A lamp's head rolls 90° each way on this bearing carrier, which is fixed to the front of a neck; that face is height 0 and the roll axis the centre. The neck has M2.5 threads at (±16.5, ±9). Two ball bearings, 20 x 27 x 4 mm, sit at heights 1 to 5 and 6 to 10; a 22 mm shaft head turns behind them. The head's collar, 75.6 mm across, turns from height 5.4 and leaves 31 mm diameter free round the bearings. Its 3 mm stop pin, at radius 30.2 and 250°, reaches back to height 3.5 and must be caught at 94°.

At (0, 21) a cable bush snaps into a 9 mm hole in 2 mm of wall, after a plug needing 17 x 5 mm has passed. A driver reaches screws at radius 30, at 40°, 140° and 270°, from behind. The head can press with 0.6 N m; 1,000 a year.

The bearing seats decide the process: they must be round and in line, so the part is turned from 6061. Boss and both seats come from one chucking, in which a hooked boring bar reaches the rear seat from the front; the back comes from the next. A 1 mm lip between the seats holds the bearings apart. With their middles 5 mm apart, 0.6 N m loads each with 120 N. The boss is 30 mm across and runs 0.5 mm inside the collar.

The disc is 76.4 mm wide and 5 mm thick, coned at the back down to a 2 mm rim. Four countersunk screws hold it without touching the collar, which passes 0.4 mm in front. A groove 2 mm deep lets the stop pin travel and catches it at 94°; two more grooves only save weight. Round the cable's hole the disc is thinned to 2 mm for the bush, and a 17 x 5 mm slot across the hole passes the plug. Three 6 mm holes admit the driver.

The part in CadQuery (millimetres):

```python
"""Neck flange. The neck's face, height 0 in the brief, lies at z = 48 here."""

import math
import cadquery as cq

CLEARANCE = {2: 2.4, 2.5: 2.9, 3: 3.4, 4: 4.5}
SINK = {2: 4.5, 2.5: 5.6, 3: 6.7, 4: 9}  # heads to ISO 10642
PRESS = 0.02
LEAD_IN = 0.3
NECK_TOP = 48
NECK_SCREWS = [(x, y) for x in (-16.5, 16.5) for y in (-9, 9)]
ROLL_BEARING, ROLL_LIP_D, ROLL_ZS, ROLL_BOSS_R = (20, 27, 4), 25, (49, 54), 15  # two of 6704, one on each side of a lip
HEAD_STOP = (3, 6)
HEAD_STOP_R = 30.2
HEAD_STOP_ANGLE = 250
HEAD_STOP_SWING = 94
FLANGE_R, FLANGE_TOP, FLANGE_RIM, FLANGE_FLAT_R = 38.2, 53, 2, 27
FLANGE_GROOVES = [(HEAD_STOP_R, HEAD_STOP_ANGLE - 180, 70, 2), (25.3, 270, 145, 3.5)]  # radius, middle, swing and depth; they lighten its front
FLANGE_GROOVE_W, HEAD_STOP_DEPTH = 6.5, 2
LOOP_R, LOOP_HOLE, LOOP_KEYHOLE, ACCESS_D = 21, 9, (17, 5), 6  # the keyhole passes the head cable's plug
BUSH_PANEL = 2
BUSH_ROOM = 10.5
HEAD_SCREW_R = 30
HEAD_SCREWS = (40, 140, 270)


def polar(r, angles, about=(0, 0)):
    return [(about[0] + r * math.cos(math.radians(a)), about[1] + r * math.sin(math.radians(a))) for a in angles]


def level(z):
    return cq.Workplane("XY", origin=(0, 0, z))


def arc_slot(radius, middle, swing, width, z):
    start, end = middle - swing, middle + swing
    outer = polar(radius + width / 2, (start, middle, end))
    inner = polar(radius - width / 2, (start, middle, end))
    first, last = polar(radius, (start, end))
    return (
        level(z)
        .moveTo(*outer[0])
        .threePointArc(outer[1], outer[2])
        .threePointArc(polar(width / 2, [end + 90], last)[0], inner[2])
        .threePointArc(inner[1], inner[0])
        .threePointArc(polar(width / 2, [start - 90], first)[0], outer[0])
        .close()
    )


ROLL_BOSS_TOP = ROLL_ZS[1] + ROLL_BEARING[2]


def flange_section():
    seat, lip = (ROLL_BEARING[1] - PRESS) / 2, ROLL_ZS[0] + ROLL_BEARING[2]
    return dict(
        outside=[(FLANGE_FLAT_R, NECK_TOP), (FLANGE_R, FLANGE_TOP - FLANGE_RIM), (FLANGE_R, FLANGE_TOP)],
        boss=[(ROLL_BOSS_R, FLANGE_TOP), (ROLL_BOSS_R, ROLL_BOSS_TOP)],
        front_seat=[(seat + LEAD_IN, ROLL_BOSS_TOP), (seat, ROLL_BOSS_TOP - LEAD_IN), (seat, ROLL_ZS[1]), (ROLL_LIP_D / 2, ROLL_ZS[1])],
        back_seat=[(ROLL_LIP_D / 2, lip), (seat, lip), (seat, NECK_TOP + LEAD_IN), (seat + LEAD_IN, NECK_TOP)])


def flange_grooves():
    """The first is the stop groove: its ends meet the collar's pin at 94 degrees each way."""
    swing = HEAD_STOP_SWING - math.degrees((FLANGE_GROOVE_W - HEAD_STOP[0]) / 2 / HEAD_STOP_R)
    grooves = [(HEAD_STOP_R, HEAD_STOP_ANGLE, swing, HEAD_STOP_DEPTH), *FLANGE_GROOVES]
    return [(arc_slot(*arc, FLANGE_GROOVE_W, FLANGE_TOP), depth) for *arc, depth in grooves]


flange = (
    cq.Workplane("XZ")
    .polyline(sum(flange_section().values(), []))
    .close()
    .revolve(360, (0, 0, 0), (0, 1, 0))
)
for groove, depth in flange_grooves():
    flange = flange.cut(groove.extrude(-depth))

flange = (
    flange.copyWorkplane(level(FLANGE_TOP))
    .pushPoints([(0, LOOP_R)])
    .circle(BUSH_ROOM / 2)
    .cutBlind(-(FLANGE_TOP - NECK_TOP - BUSH_PANEL))
    .pushPoints([(0, LOOP_R)])
    .circle(LOOP_HOLE / 2)
    .cutBlind(NECK_TOP - FLANGE_TOP)
    .pushPoints([(0, LOOP_R)])
    .slot2D(*LOOP_KEYHOLE)
    .cutBlind(NECK_TOP - FLANGE_TOP)
    .pushPoints(polar(HEAD_SCREW_R, HEAD_SCREWS))
    .circle(ACCESS_D / 2)
    .cutBlind(NECK_TOP - FLANGE_TOP)
    .pushPoints(NECK_SCREWS)
    .cskHole(CLEARANCE[2.5], SINK[2.5], 90)
)

result = flange
```
